- The part is the lifting surface between a survey drone's left wing root and its rotor boom.
- Datum: leading edge and flat underside at the root end; y runs outboard.
- Section: chord 274 mm at the root, 266 mm at y 292; 38 to 37 mm thick.
- Tubes along y: 14 mm at x 60, z 23; 10 mm at x 188, z 9. They carry the bending, and are fitted from below.
- Boom: 20 mm square, along x, centred on the outer end at y 292, z 6. The next panel takes its other half. The boom hangs from the tubes by a 1.9 mm plate on each side, 22 mm wide, at x 60 and x 188; the plates reach through the top. M3 bolts at x 54 and 66, z 6 clamp the front pair. A fork 24.8 mm square sits on each end of the boom, up to x 8 and from x 258.
- Root connector: 30 x 11 mm at x 121, z 17; wires run from it to the boom. On their way two pairs of lead plugs, each pair 16.5 mm wide, 8.3 high and 36 long, lie along y on the closing sheet at x 104 and 138, centred on y 186.
- Root latches: two, 8 mm wide, at x 43, z 26 and x 175, z 19. They reach 12 mm into the root end.
- A 3 mm sheet closes the underside over x 22 to 253, y 0 to 272.
- A strip 14 mm wide and 3 mm thick is glued in under the large tube over y 1 to 279, and passes the panel's lift to it.
- Air load: 23 N in a 2 g turn.
- No moulded wall under 3 mm. Every gram costs flight time.
- One per aircraft, 1,000 a year.

The tubes take the bending, so this panel only has to hold its shape under 23 N. Moulded bead foam does that at low mass, and a two-part mould forms the whole aerofoil at once.

A solid panel would be mostly dead weight. Three pockets are therefore cored from below, leaving a 3.4 mm upper skin, just above the moulder's limit. Two ribs of 4 mm between the pockets keep the skin from sagging. Pocket walls have 2 degrees of draft.

The large tube lies in a round-topped channel between two 3.4 mm walls, so it can be glued along its whole length. The rear tube crosses the pockets and sits in round-topped notches in their ribs and end walls. All of these open downward, as do the seats for connector, latches and half the boom, so the mould needs no slides. Toward the trailing edge the panel is too thin to cover the boom, and the seat there breaks through the top. This opening starts at x 206, where 3.2 mm of foam is left over the boom. A start at x 211 would let that foam thin to 2.0 mm, 1 mm under the moulder's limit. The next panel's designer is asked to start the other half of the opening at x 206 too.

A 3 mm recess takes the closing sheet flush.

CAD program (CadQuery, mm):

```python
"""Left inner wing, in the aircraft's frame: x runs aft, z up, and outboard is -y. The brief's datum lies at (324, -132, 111).
The right wing is drawn first, with outboard toward +y, and then mirrored."""

import math
import cadquery as cq

FOAM_DRAFT = 2
EDGE = 3.4  # thickness of the trailing edge, just above the 3 that the foam needs
WING_FOIL = [(0, 0.3, 0.3), (0.0125, 0.47, 0.15), (0.05, 0.68, 0.04), (0.1, 0.82, 0.005), (0.17, 0.94, 0), (0.3, 1, 0), (0.45, 0.94, 0),
             (0.6, 0.77, 0), (0.8, 0.42, 0), (1, 0, 0)]  # flat underside
WING_Z = 111
HALF_SPAN = 1050
ROOT_Y = 123
RIB_DEPTH = 9
BOOM_Y, BOOM_Z = 424, 117
WING = [(ROOT_Y - RIB_DEPTH, 324, 598, WING_Z, 38, 0), (250, 324, 597, WING_Z, 38, 0), (BOOM_Y, 324, 590, WING_Z, 37, 0), (700, 323, 573, WING_Z, 35, 0),
        (930, 322, 556, WING_Z, 32, 0), (980, 325, 553, 111.3, 30, 0.5), (1010, 335, 552, 112.5, 26, 3), (1030, 353, 553, 114.5, 20, 5),
        (1043, 382, 556, 116.5, 13, 5), (HALF_SPAN, 430, 560, 118, 7, 4)]
GLUE = 0.1
PLAY = 0.3
WING_SKIN = 3.4
COVER = 3
MAIN_SPAR = (384, 134, 14)  # x, z, diameter
REAR_SPAR = (512, 120, 10)
MAIN_SPAR_END = 800
SPAR_WEB = (3.4, 123)
INNER_BAYS = [(142, 227, 571), (231, 316, 570), (320, 400, 567)]  # from y, to y, back to x
BAY_FRONT_X = 350
INNER_COVER = [(346, 132), (577, 132), (571, 404), (346, 404)]
ROOT_LATCH_X = (367, 499)
LATCH_WIDTH = 8
LATCH_DROP = 8
LATCH_LANCE = (10, 1, 0.9)
LANCE_ROOM = LATCH_LANCE[2] + PLAY
WING_PLUG, WING_PLUG_AT = (30, 11), (445, 128)
BOOM_PLUG = (16.5, 8.3, 18)
BOOM_PLUG_X = 17
BOOM = 20
FOLD_X = (308, 606)
FOLD_HALF = 12.4
FORK_LENGTH = 24
HANGER = 1.9
HANGER_HALF = 11


def block(x0, x1, y0, y1, z0, z1):
    return cq.Solid.makeBox(x1 - x0, y1 - y0, z1 - z0, cq.Vector(x0, y0, z0))


def row_at(rows, place):
    """The row at any place, on curves that pass through the given rows and never overshoot them."""
    steps = [b[0] - a[0] for a, b in zip(rows, rows[1:])]
    rates = [[(v - u) / h for u, v in zip(a, b)] for a, b, h in zip(rows, rows[1:], steps)]
    slopes = [rates[0], *([3 * (g + h) / ((2 * h + g) / p + (h + 2 * g) / q) if p * q > 0 else 0 for p, q in zip(a, b)]
                          for a, b, g, h in zip(rates, rates[1:], steps, steps[1:])), rates[-1]]
    k = min(max(sum(r[0] <= place for r in rows) - 1, 0), len(steps) - 1)
    t, h = (place - rows[k][0]) / steps[k], steps[k]
    return [(1 + 2 * t) * (1 - t) ** 2 * a + t * (1 - t) ** 2 * h * p + t * t * (3 - 2 * t) * b + t * t * (t - 1) * h * q
            for a, b, p, q in zip(rows[k], rows[k + 1], slopes[k], slopes[k + 1])]


def foil_points(row):
    """(x, z) round the aerofoil: forward along its underside, then aft over its back."""
    _, lead, trail, base, thick, curl = row
    under = [(lead + c * (trail - lead), base + thick * low + curl * c ** 3) for c, _, low in WING_FOIL]
    back = [(lead + c * (trail - lead), base + thick * high + (EDGE + curl) * c ** 3 + EDGE * 0.6 * c * c * (1 - c)) for c, high, _ in WING_FOIL]
    return under[:0:-1] + back


def foil_wire(y):
    points = [cq.Vector(x, y, z) for x, z in foil_points(row_at(WING, y))]
    runs = [math.sqrt(c) for c, _, _ in WING_FOIL]
    curve = cq.Edge.makeSpline(points, parameters=[1 - s for s in runs[:0:-1]] + [1 + s for s in runs])
    return cq.Wire.assembleEdges([curve, cq.Edge.makeLine(points[-1], points[0])])


def foil_top(x, y):
    """The height of a flying surface's back."""
    return row_at(foil_points(row_at(WING, y))[len(WING_FOIL) - 1:], x)[1]


INNER_ROOT = ROOT_Y + RIB_DEPTH
INNER_PLACES = [INNER_ROOT + (BOOM_Y - INNER_ROOT) * k / 4 for k in range(5)]


def spar_groove(x, z, d, y0, y1):
    """A round-topped channel, open to the underside."""
    r = (d + GLUE) / 2
    return (
        cq.Workplane("XZ", origin=(0, y0, 0))
        .moveTo(x - r, z - 40)
        .lineTo(x + r, z - 40)
        .lineTo(x + r, z)
        .threePointArc((x, z + r), (x - r, z))
        .close()
        .extrude(y0 - y1)
        .val()
    )


def spar_web():
    """The walls between which the main spar is glued from end to end."""
    (x, _, d), (wall, low) = MAIN_SPAR, SPAR_WEB
    half = d / 2 + wall
    return (
        cq.Workplane("XZ", origin=(0, ROOT_Y, 0))
        .polyline([(x - half, low), (x + half, low), (x + half + 1, low + 30), (x - half - 1, low + 30)])
        .close()
        .extrude(ROOT_Y - MAIN_SPAR_END - 5)
    )


def wing_bay(skin, y0, y1, x):
    """A pocket between the ribs, which leaves an even skin above it"""
    return (
        cq.Workplane("XY", origin=((BAY_FRONT_X + x) / 2, (y0 + y1) / 2, WING_Z + 1))
        .sketch()
        .rect(x - BAY_FRONT_X, y1 - y0)
        .vertices()
        .fillet(8)
        .finalize()
        .extrude(39, taper=FOAM_DRAFT)
        .cut(spar_web())
        .intersect(skin.translate((0, 0, -WING_SKIN)))
    )


def boom_seat():
    """The channel for the boom, with room for its forks, hangers, bolts and wires."""
    half, top, wide = BOOM / 2 + GLUE / 2, BOOM_Z + BOOM / 2, FOLD_HALF + 0.3
    hanger = half + HANGER
    return [
        block(300, 620, BOOM_Y - half, BOOM_Y + half, 90, top),
        block(530, 620, BOOM_Y - half, BOOM_Y + half, 90, 160),  # opens the top before the foam over the boom thins below 3
        block(300, FOLD_X[0] + FORK_LENGTH + 0.5, BOOM_Y - wide, BOOM_Y + wide, 90, 160),
        block(FOLD_X[1] - FORK_LENGTH - 0.5, 620, BOOM_Y - wide, BOOM_Y + wide, 90, 160),
        *[block(x - HANGER_HALF - GLUE, x + HANGER_HALF + GLUE, BOOM_Y - hanger, BOOM_Y - half + 0.2, 90, 160) for x in (MAIN_SPAR[0], REAR_SPAR[0])],
        block(MAIN_SPAR[0] - HANGER_HALF - GLUE, MAIN_SPAR[0] + HANGER_HALF + GLUE, BOOM_Y - 30, BOOM_Y + 30, 90, BOOM_Z + 4),
        block(WING_PLUG_AT[0] - 8, WING_PLUG_AT[0] + 8, 130, BOOM_Y + 30, 90, top + 0.5),
    ]


def root_latch_z(x):
    return foil_top(x, ROOT_Y)


def inner_wing_pockets():
    root, (x, z), (wide, high) = INNER_ROOT, WING_PLUG_AT, (v + GLUE for v in BOOM_PLUG[:2])
    cover = cq.Workplane("XY", origin=(0, -0.1, 90)).polyline(INNER_COVER).close().extrude(WING_Z + COVER - 90)
    return [
        cover.val(),
        *boom_seat(),
        spar_groove(*MAIN_SPAR, root - 1, BOOM_Y + 1),
        spar_groove(*REAR_SPAR, root - 1, BOOM_Y + 1),
        block(x - WING_PLUG[0] / 2 - 1, x + WING_PLUG[0] / 2 + 1, root - 1, root + 14, 90, z + WING_PLUG[1] / 2 + 1),
        *[block(u - LATCH_WIDTH / 2 - GLUE, u + LATCH_WIDTH / 2 + GLUE, root - 1, root + 14, 90, root_latch_z(u) - LATCH_DROP + LANCE_ROOM)
          for u in ROOT_LATCH_X],
        block(x - BOOM_PLUG_X - wide / 2, x + BOOM_PLUG_X + wide / 2, INNER_BAYS[1][1] - 2, INNER_BAYS[2][0] + 2, 90, WING_Z + COVER + high),
    ]


skin = cq.Workplane(obj=cq.Solid.makeLoft([foil_wire(y) for y in INNER_PLACES]))

right = skin
for y0, y1, x in INNER_BAYS:
    right = right.cut(wing_bay(skin, y0, y1, x))
right = right.cut(cq.Workplane().newObject(inner_wing_pockets()))

result = right.mirror("XZ")
```
